Job: join a pusher motor to the foam tail of a drone, so that the motor can be taken out backwards. y is forward along the shaft, in mm.
- The tail ends at y = 30, 82 across, with a 59.2 bore open to the equipment bay. A slot 2.2 thick on each side reaches 35.5 from the axis, up to y = 50.
- The motor hangs on a plate 54 across and 2 thick, front face at y = 16, with four M3 screws on a 46 circle at 45 degrees.
- The motor's spinning can is 35 across and ends at y = 64.
- Three 3 mm leads, with one plug 20.5 by 8 across on their ends, leave the motor's base below, 23 from the axis. They must reach the bay without touching the can, and come out with the motor.
- Thrust is up to 40 N forward, torque up to 0.6 N m.
- Cooling air passes through.
- 1,000 a year; no side cores.

Screws won't hold in foam, so the motor's loads must spread over a large glued area. A tube 59 mm across sits 20 mm deep in the tail: about 3,700 mm² for 40 N, or 0.01 MPa. Two tabs in the side slots stop it from turning, and a flared skirt caps the soft end of the tail.

Glass-filled nylon, injection moulded, stays stiff beside a warm motor with walls of about 2 mm, which the draft thins to 1.2 mm at the duct's front end. Four bosses in the mouth take M3 inserts. Thrust pushes the plate onto them, so the screws carry little.

The leads get a duct on the tube's floor, 13 mm wide inside. Its roof is 1.5 mm from the can, and it runs 8 mm past the can's end. A 2 mm slit along its side lets the leads be pressed in and pulled out with their plug on. Duct, bosses and tube all lie along the shaft, so the tool opens in that one direction.

The part in CadQuery (millimetres):

```python
"""Motor mount. A ring that caps the tail; its tube and two tabs are glued into the foam, and four bosses in its mouth carry the motor plate."""

import math
import cadquery as cq

TAIL_Y = 30
TAIL_R = 41
MOUNT_Y, MOUNT_FACE, MOUNT_FACE_R, MOUNT_WALL = 13, 3, 33, 2
MOUNT_TUBE_R, MOUNT_TAB_R, MOUNT_END, RIM_LAND = 29.5, 35, 50, 1
BOSS_R = 23
BOSS_D = 8
BOSS_LENGTH = 7
INSERT_D = 4
PLATE_D = 54
PLATE_PLAY = 0.1
DUCT_FROM, DUCT_TO, DUCT_W, DUCT_ROOF, DUCT_FLOOR_R, DUCT_SLIT = 24, 72, 13, -19, 26.8, 2


def phase_duct():
    """On the floor of the motor mount's tube, open at both ends"""
    wide = DUCT_W + 2 * MOUNT_WALL
    length = DUCT_TO - DUCT_FROM
    start = cq.Workplane("XZ", origin=(0, DUCT_FROM, 0))
    section = (
        cq.Sketch()
        .circle(MOUNT_TUBE_R - 0.3)
        .push([(0, DUCT_ROOF - MOUNT_TUBE_R / 2)])
        .rect(wide, MOUNT_TUBE_R, mode="i")
        .reset()
        .vertices(">Y")
        .fillet(MOUNT_WALL)
        .reset()
    )
    bore = (
        cq.Sketch()
        .circle(DUCT_FLOOR_R)
        .push([(0, DUCT_ROOF - MOUNT_WALL - MOUNT_TUBE_R / 2)])
        .rect(DUCT_W, MOUNT_TUBE_R, mode="i")
        .reset()
        .vertices()
        .fillet(0.8)
        .reset()
    )
    # the slit
    slit = (
        start.center(-DUCT_W / 2 - MOUNT_WALL / 2, DUCT_SLIT / 2 - math.sqrt(DUCT_FLOOR_R ** 2 - (wide / 2) ** 2))
        .rect(2 * MOUNT_WALL, DUCT_SLIT)
        .extrude(-length, taper=-0.5)
    )
    # the floor runs on aft, under the motor's lead outlet
    floor = (
        cq.Sketch()
        .circle(MOUNT_TUBE_R - 1)
        .circle(DUCT_FLOOR_R - 0.1, mode="s")
        .push([(0, -MOUNT_TUBE_R / 2)])
        .rect(wide, MOUNT_TUBE_R, mode="i")
        .reset()
    )
    return (
        start.placeSketch(section)
        .extrude(-length, taper=0.5)
        .cut(start.placeSketch(bore).extrude(-length, taper=-0.5))
        .cut(slit)
        .union(start.placeSketch(floor).extrude(DUCT_FROM - MOUNT_Y - MOUNT_FACE, taper=0.5))
    )


seat, face, rim_r, mouth = MOUNT_Y + MOUNT_FACE, MOUNT_Y + MOUNT_WALL, TAIL_R - 0.3, PLATE_D / 2 + PLATE_PLAY
flare = (rim_r - MOUNT_FACE_R) / (TAIL_Y - MOUNT_Y)

tabs = (
    cq.Workplane("XZ", origin=(0, face - 0.5, 0))
    .rarray(MOUNT_TAB_R + MOUNT_TUBE_R - 1, 1, 2, 1)
    .rect(MOUNT_TAB_R - MOUNT_TUBE_R + 1, MOUNT_WALL)
    .extrude(face + 1.5 - MOUNT_END, taper=0.5)
)
# the tabs stay inside the skirt
skirt = (
    cq.Workplane("XY")
    .polyline([(0, MOUNT_Y), (MOUNT_FACE_R - 1, MOUNT_Y), (rim_r - 1, TAIL_Y), (rim_r - 1, MOUNT_END), (0, MOUNT_END)])
    .close()
    .revolve(360, (0, 0, 0), (0, 1, 0))
)

section = cq.Sketch().polygon([
    (mouth + 0.5, MOUNT_Y), (MOUNT_FACE_R, MOUNT_Y), (rim_r, TAIL_Y - RIM_LAND), (rim_r, TAIL_Y), (rim_r - MOUNT_WALL, TAIL_Y),
    (MOUNT_FACE_R + flare * MOUNT_WALL - MOUNT_WALL, face), (MOUNT_TUBE_R, face), (MOUNT_TUBE_R - 0.4, MOUNT_END),
    (mouth + 0.4, MOUNT_END), (mouth, seat), (mouth, MOUNT_Y + 0.5), (mouth + 0.5, MOUNT_Y),
])
for corner, radius in (((MOUNT_FACE_R, MOUNT_Y), 2), ((MOUNT_TUBE_R, face), 0.8), ((MOUNT_FACE_R - 1, face), 0.8)):
    section = section.vertices(cq.selectors.NearestToPointSelector((*corner, 0))).fillet(radius).reset()
ring = cq.Workplane("XY").placeSketch(section).revolve(360, (0, 0, 0), (0, 1, 0))

mount = tabs.intersect(skirt).union(ring)

boss = (
    cq.Workplane("XZ", origin=(0, seat, 0))
    .moveTo(BOSS_R, BOSS_D / 2)
    .lineTo(mouth + 1, BOSS_D / 2)
    .lineTo(mouth + 1, -BOSS_D / 2)
    .lineTo(BOSS_R, -BOSS_D / 2)
    .threePointArc((BOSS_R - BOSS_D / 2, 0), (BOSS_R, BOSS_D / 2))
    .close()
    .extrude(-BOSS_LENGTH, taper=0.5)
)
for angle in (45, 135, 225, 315):
    mount = mount.union(boss.rotate((0, 0, 0), (0, 1, 0), angle))

inserts = (
    cq.Workplane("XZ", origin=(0, seat, 0))
    .polarArray(BOSS_R, 45, 360, 4)
    .circle(INSERT_D / 2)
    .extrude(-BOSS_LENGTH)
)
mount = mount.cut(inserts).union(phase_duct())

result = mount
```
